- Roof over the electronics in a robot's base, and floor of the open slit in which a laser scanner looks out. Spills land on it.
- Datum: the robot's middle, front = -y.
- Rests on two frame flanges, 356 mm wide, at y -182 to -144 and 129 to 182.
- Four posts stand on it at x ±155, y ±168, each held by an M8 screw from below; together they carry about 1,100 N.
- Scanner: four M3 screws, ±26 mm round (0, -160); its lead needs an 18 mm hole at (0, -163).
- M32 panel socket at (0, 0); its plug is pushed on with up to 150 N.
- The shell's rim above leaves an opening of 384 x 388 mm with bowed sides. A 5 mm sponge strip seals rim to plate, except from y -40 to 40 on the left and right sides, where spills run off over the tyres. The shell's inside allows 396 x 400 mm.
- 1,000 a year.

Spills must not reach the electronics, so the plate has no hole that a post, the scanner or the socket doesn't cover. It follows the bowed opening and measures about 389 x 393 mm, which puts its edge 2.5 mm under the shell's rim, where the sponge strip lies.

The posts stand over the flanges, so their load only squeezes the sheet. Bending comes from pushing the plug on in the middle: 150 N over 273 mm makes 3 mm steel sag by about 0.4 mm, with a stress far below yield. That thickness also holds six turns of an M3 thread, so the scanner needs no nuts below.

Everything is flat, so S235 sheet is laser cut and tapped. A black powder coat keeps the plate from shining back into the scanner.

The model, in CadQuery:

```python
"""Top plate. The black floor of the lidar slit and the roof of the electrics: what stands on it covers each of its holes."""

import math
import cadquery as cq

SIDES = (-1, 1)
QUARTERS = [(sx, sy) for sy in SIDES for sx in SIDES]
CLEAR = {3: 3.4, 4: 4.5, 5: 5.5, 6: 6.6, 8: 9}  # clearance holes of metric screws
BASE_PLAN = dict(half_x=246, half_y=248, front_bow=1400, side_bow=1400, corner=85)
SHELL_LEAN = 25
TOP_T = 3
TOP_INSET = 51.5
POST_X = 155
POST_Y = 168
POSTS = [(sx * POST_X, sy * POST_Y) for sx, sy in QUARTERS]
LIDAR_Y = -160
LIDAR_SCREW = 26
LIDAR_CABLE_Y = -163
LIDAR_CABLE_D = 18
MAST_THREAD = 32


def bowed(half_x, half_y, front_bow, side_bow, corner, inset=0, lean=0):
    """A square with bowed sides and round corners, its back a mirror of its front. With lean: the sides' arcs are centred that far behind the middle."""
    front, side = cq.Vector(0, front_bow - half_y), cq.Vector(half_x - side_bow, lean)
    a, b, span = front_bow - corner, side_bow - corner, (side - front).Length
    way = (side - front) * (1 / span)
    along = (a * a - b * b + span * span) / (2 * span)
    hub = front + way * along + cq.Vector(-way.y, way.x) * math.sqrt(a * a - along * along)
    p, q = [hub + (hub - centre).normalized() * (corner - inset) for centre in (front, side)]
    end_x = side.x + math.sqrt((side_bow - inset) ** 2 - lean**2)
    front_r, side_r, corner_r = front_bow - inset, side_bow - inset, corner - inset
    return (
        cq.Workplane("XY")
        .moveTo(-p.x, p.y)
        .radiusArc((p.x, p.y), -front_r)
        .radiusArc((q.x, q.y), -corner_r)
        .radiusArc((end_x, 0), -side_r)
        .radiusArc((q.x, -q.y), -side_r)
        .radiusArc((p.x, -p.y), -corner_r)
        .radiusArc((-p.x, -p.y), -front_r)
        .radiusArc((-q.x, -q.y), -corner_r)
        .radiusArc((-end_x, 0), -side_r)
        .radiusArc((-q.x, q.y), -side_r)
        .radiusArc((-p.x, p.y), -corner_r)
        .close()
    )


LIDAR_SCREWS = [(sx * LIDAR_SCREW, LIDAR_Y + sy * LIDAR_SCREW) for sx, sy in QUARTERS]

top = bowed(**BASE_PLAN, inset=TOP_INSET, lean=SHELL_LEAN).extrude(TOP_T)
for spots, d in ((POSTS, CLEAR[8]), (LIDAR_SCREWS, 3), ([(0, LIDAR_CABLE_Y)], LIDAR_CABLE_D), ([(0, 0)], MAST_THREAD + 0.5)):
    top = top.cut(cq.Workplane("XY").pushPoints(spots).circle(d / 2).extrude(TOP_T))

result = top
```
